Two layers of 250 V strips cross inside a relay socket. Keep them apart and carry the upper one. Datum: centre of the socket's foot, x lengthwise, z up.

- Lower strips, 2.2 mm wide, tops at z 13.4: from x ±31.8 (y ±2.7, ±8.1), rising to contacts at x −5.6 and 0.7 (y ±2.2, ±6.6).
- Upper strips: undersides at z 18, leading to contacts at x −9.7 (y ±2.2, ±6.6) and 7.05 (y ±6.6).
- Upper steel cages rest at z 28.3: x −20.1 (y ±2.7, ±8.1), x 20.8 (y 0, ±5.6). Wires enter from outside, above z 29.2.
- Base walls carry it at z 13.45, 20.8 mm apart outside.
- Housing bay: 55.8 mm long, ceiling z 14.8. Fins 0.9 mm thick enter 1.3 mm at its ends, y 0, ±5.4. Rebates 0.73 x 3 mm stand beside the partitions at y 0, ±4.4.

Plugging: 5 N a blade. Keep 4 mm of creepage between poles, and 5.5 mm to the coil (contacts at x 7.05). V0; 300,000 yearly.

A plate 1.3 mm thick fills the gap between the base's walls and the bay's ceiling, and parts the two layers. Eight openings, 2.6 mm wide, let the lower strips rise to their contacts.

A flat joint would let a spark creep from pole to pole, so the joints are lapped where the lower strips rise. Ribs 3 mm high enter the housing's rebates. Below the plate, 1.2 mm ribs run between the lower strips and fork at their ends round the housing's fins.

Other ribs rise to z 18 under the upper strips and carry the plugging force. Under each group of upper terminals a cross wall stands up, with a 1.2 mm rib as a seat for every cage and a sloping sill that leads the wire in at z 29.2.

The material is PA6 V0, for the flame rule. All ribs lie along the pull, so the injection mould needs only two plain halves that part under the plate.

CAD program (FreeCAD, mm):

```python
"""Insulator. It parts the upper strips from the lower, carries them, and closes the towers from below."""

import FreeCAD as App
import Part
from FreeCAD import Vector
import math

DRAFT = 0.5
SLOPE = math.tan(math.radians(DRAFT))
SEAT = 0.05  # play between pieces that lie on each other
PLAY = 0.15  # play a side where they slide
DECK = 26.3
TOP = 47
COIL_HALF = 8.7
ROOF = DECK - 1.2  # underside of the deck
BAY, BAY_TOP = 27.9, 14.8  # open room for base and insulator
PARTITION = 1.1
BLADE_PITCH = 4.4
NC_X = -9.7
NO_X = NC_X + 4.1
COMMON_X = NO_X + 6.3
COIL_X = COMMON_X + 6.35
PITCH, COIL_PITCH = 5.4, 5.6
STRIP_T = 1
STRIP_W = 2.2
CAGE_T = 0.9
CAGE_R = 0.45
CAGE_BACK = -2.5
CAGE_FRONT = 2.4
OPENING = 3.9
CAGE_FLOOR = -STRIP_T - OPENING
CAGE_SEAT = CAGE_FLOOR - CAGE_T
GUARD_FACE = CAGE_FRONT + CAGE_R + CAGE_T
POCKET_FRONT = CAGE_FRONT + 0.1
TOP_FACE = 12.9
THROAT = 2.5
JAMB = 4.4
MOUTH = 4.3
SILL = -7.7


class Row:
    def __init__(self, x, top, face, blade_x):
        self.x, self.top, self.face, self.blade_x = x, top, face, blade_x


NC = Row(-20.1, TOP, 5, NC_X)
NO = Row(-31.8, DECK, 5.5, NO_X)
COMMON = Row(31.8, DECK, 5.5, COMMON_X)
COIL = Row(20.8, TOP, 5.1, COIL_X)
POLES, GAPS = (1.5, 0.5, -0.5, -1.5), (1, 0, -1)
# Each pin: row, blade_y, screw_ys
PINS = [
    *[(row, k * BLADE_PITCH, [k * PITCH]) for row in (NC, NO, COMMON) for k in POLES],
    (COIL, 1.5 * BLADE_PITCH, [COIL_PITCH]),
    (COIL, -1.5 * BLADE_PITCH, [-COIL_PITCH, 0]),  # A2 has two screws, to loop the coil return on
]
CONTACT_L = 2.6
CONTACT_W = 2.4
CONTACT_Z = 19
LOWER_RUN, UPPER_RUN = DECK - TOP_FACE - STRIP_T, CONTACT_Z - STRIP_T
RISER, POST = -4, 1.7  # where an upper strip comes down behind its cage, and a lower one up beside its blade
JOG = {DECK: (-16, -21), TOP: (-5.5, -8.7)}  # where a strip steps from screw pitch to blade pitch
CELL_L = CONTACT_L + 0.4
PASS_W = CONTACT_W + 0.2
CELLS = {NO: (NO_X - CELL_L / 2, COMMON_X - CELL_L / 2 - PARTITION), COMMON: (COMMON_X - CELL_L / 2, COIL_X - CELL_L / 2 - PARTITION)}
PLATE = (LOWER_RUN + STRIP_T + SEAT, BAY_TOP - SEAT)
RIB, RIB_FOOT = 1.2, LOWER_RUN - 1.6
LAP, LAP_Y, FIN, FIN_T, FORK = 3, (0.24, 0.87), 1.3, 0.9, 2.7  # housing and insulator overlap, for 4 of creepage between poles and 5.5 to the coil
BASE_HALF = 10.4


def box(x0, x1, y0, y1):
    """The corners of a rectangle."""
    return [(x0, y0), (x1, y0), (x1, y1), (x0, y1)]


def both_sides(half):
    """An outline from its half at +x."""
    return half + [(-x, y) for x, y in reversed(half)]


def band(line, width):
    """The outline of a band along this line, which runs mainly in x."""
    return [(x, y + width / 2) for x, y in line] + [(x, y - width / 2) for x, y in reversed(line)]


def polygon(outline, z):
    """The closed wire of an outline at this height."""
    points = [Vector(x, y, z) for x, y in outline]
    return Part.makePolygon(points + points[:1])


def prism(outline, z0, z1):
    """An upright prism between two heights."""
    return Part.Face(polygon(outline, z0)).extrude(Vector(0, 0, z1 - z0))


def widened(outline, amount):
    """An outline moved outward, with sharp corners."""
    corners = [Vector(x, y, 0) for x, y in outline]
    sides = list(zip(corners, corners[1:] + corners[:1]))
    area = sum(p.cross(q).z for p, q in sides)
    axis = Vector(0, 0, -1 if area > 0 else 1)
    normals = [axis.cross((q - p).normalize()) for p, q in sides]
    moved = [p + (m + n) * (amount / (1 + m.dot(n))) for p, m, n in zip(corners, normals[-1:] + normals[:-1], normals)]
    return [(p.x, p.y) for p in moved]


def drafted(outline, root, tip):
    """A rib or a core with draft: it has this outline at the height tip, and widens toward root."""
    foot = widened(outline, abs(tip - root) * SLOPE)
    return Part.makeLoft([polygon(foot, root), polygon(outline, tip)], True, True)


def way(row):
    return 1 if row.x > 0 else -1


def terminal(row, y):
    return App.Placement(Vector(row.x, y, row.top - TOP_FACE), App.Rotation(Vector(0, 0, 1), 90 - 90 * way(row)))


def terminals(row):
    return [terminal(row, y) for pin_row, _, screw_ys in PINS if pin_row is row for y in screw_ys]


def strip_outlines(row, blade_y, screw_ys, width, front, back):
    """A strip from above, or what follows it at another width: the jogged band, then a second tongue and its bridge."""
    (start, end), step = JOG[row.top], way(row) * (blade_y - screw_ys[0])
    bridge = start - STRIP_W / 2
    branch = [band([(front, COIL_PITCH), (bridge, COIL_PITCH)], width), box(bridge - width / 2, bridge + width / 2, 0, COIL_PITCH + width / 2)]
    return [band([(front, 0), (start, 0), (end, step), (back, step)], width), *(branch if len(screw_ys) > 1 else [])]


def along_upper_strips(width, front, root, tip):
    """Ribs or cores that follow the strips from the towers."""
    ribs = []
    for row, blade_y, screw_ys in PINS:
        if row.top == TOP:
            back = way(row) * (row.blade_x - row.x) - CONTACT_L / 2
            place = App.Placement(Vector(0, 0, TOP_FACE - TOP), App.Rotation()) * terminal(row, screw_ys[0])
            for outline in strip_outlines(row, blade_y, screw_ys, width, front, back):
                ribs.append(drafted(outline, root, tip).transformed(place.toMatrix()))
    return ribs


def laps():
    """The insulator's ribs that stand beside the partitions between the poles, from above."""
    return [box(x0 + SEAT, x1 - SEAT, k * BLADE_PITCH + LAP_Y[0], k * BLADE_PITCH + LAP_Y[1]) for x0, x1 in CELLS.values() for k in GAPS]


def fins(play):
    """The housing's fins that enter the ends of the insulator's ribs, from above."""
    return [box(s * (BAY - FIN - play), s * (BAY + 0.5), k * PITCH - FIN_T / 2 - play, k * PITCH + FIN_T / 2 + play) for s in (1, -1) for k in GAPS]


def window_plan(row, play=0):
    """A tower's wire window from above: a funnel to the cage."""
    half = [(THROAT / 2 - play, POCKET_FRONT), (THROAT / 2 - play, POCKET_FRONT + 0.8 + play), (MOUTH / 2 - play, row.face - 0.3 + play), (MOUTH / 2 - play, row.face + 0.3 - play)]
    return [(x, y) for y, x in both_sides(half)]


def window_sill(row, foot):
    """The sloping floor of a tower's wire window."""
    side = [(GUARD_FACE + PLAY, foot), (row.face + 0.3, foot), (row.face + 0.3, SILL), (JAMB, CAGE_FLOOR), (GUARD_FACE + PLAY + SEAT, CAGE_FLOOR)]
    points = [Vector(x, -MOUTH, z) for x, z in side]
    sill = Part.Face(Part.makePolygon(points + points[:1])).extrude(Vector(0, 2 * MOUTH, 0))
    return sill.common(drafted(window_plan(row, PLAY), foot, CAGE_FLOOR))


end, half = BAY - 0.2, BASE_HALF - PLAY
jog = [COMMON.x + x for x in JOG[DECK]]
plate = prism(box(-end, end, -half, half), *PLATE)
passes = [prism(box(CELLS[row][0], row.blade_x + POST + STRIP_T + PLAY, y - PASS_W / 2, y + PASS_W / 2), *PLATE)
          for row, y, _ in PINS if row in CELLS]
insulator = plate.cut(passes)

# Ribs between the lower strips, forked at their ends for the housing's fins
ribs = []
for k in GAPS:
    line = both_sides([(end, k * PITCH), (jog[0], k * PITCH), (jog[1], k * BLADE_PITCH)])
    ribs.append(prism(band(line, RIB), RIB_FOOT, PLATE[0]))
    for x in (end - 2 * RIB, -end):
        ribs.append(prism(box(x, x + 2 * RIB, k * PITCH - FORK / 2, k * PITCH + FORK / 2), RIB_FOOT, PLATE[0]))
insulator = insulator.multiFuse(ribs).removeSplitter()
insulator = insulator.cut([drafted(outline, PLATE[1], RIB_FOOT) for outline in fins(PLAY)])

# Laps, and ribs under the upper strips
pieces = [drafted(outline, PLATE[1], PLATE[1] + LAP) for outline in laps()]
pieces += along_upper_strips(RIB, RISER, PLATE[1], UPPER_RUN)

# A wall under each tower, with a seat for each cage and the sill of its window
root, crest = PLATE[1] - TOP + TOP_FACE, ROOF - PLAY - TOP + TOP_FACE
for row, wide in ((NC, half), (COIL, COIL_HALF)):
    wall = drafted(box(GUARD_FACE, row.face + 0.25, PLAY - wide, wide - PLAY), root, crest)
    pieces.append(wall.transformed(terminal(row, 0).toMatrix()))
    seat = drafted(box(CAGE_BACK + 0.5, CAGE_FRONT - 0.3, -RIB / 2, RIB / 2), root, CAGE_SEAT)
    sill = window_sill(row, crest)
    for place in terminals(row):
        pieces += [seat.transformed(place.toMatrix()), sill.transformed(place.toMatrix())]

result = insulator.multiFuse(pieces).removeSplitter()
Part.show(result)
```
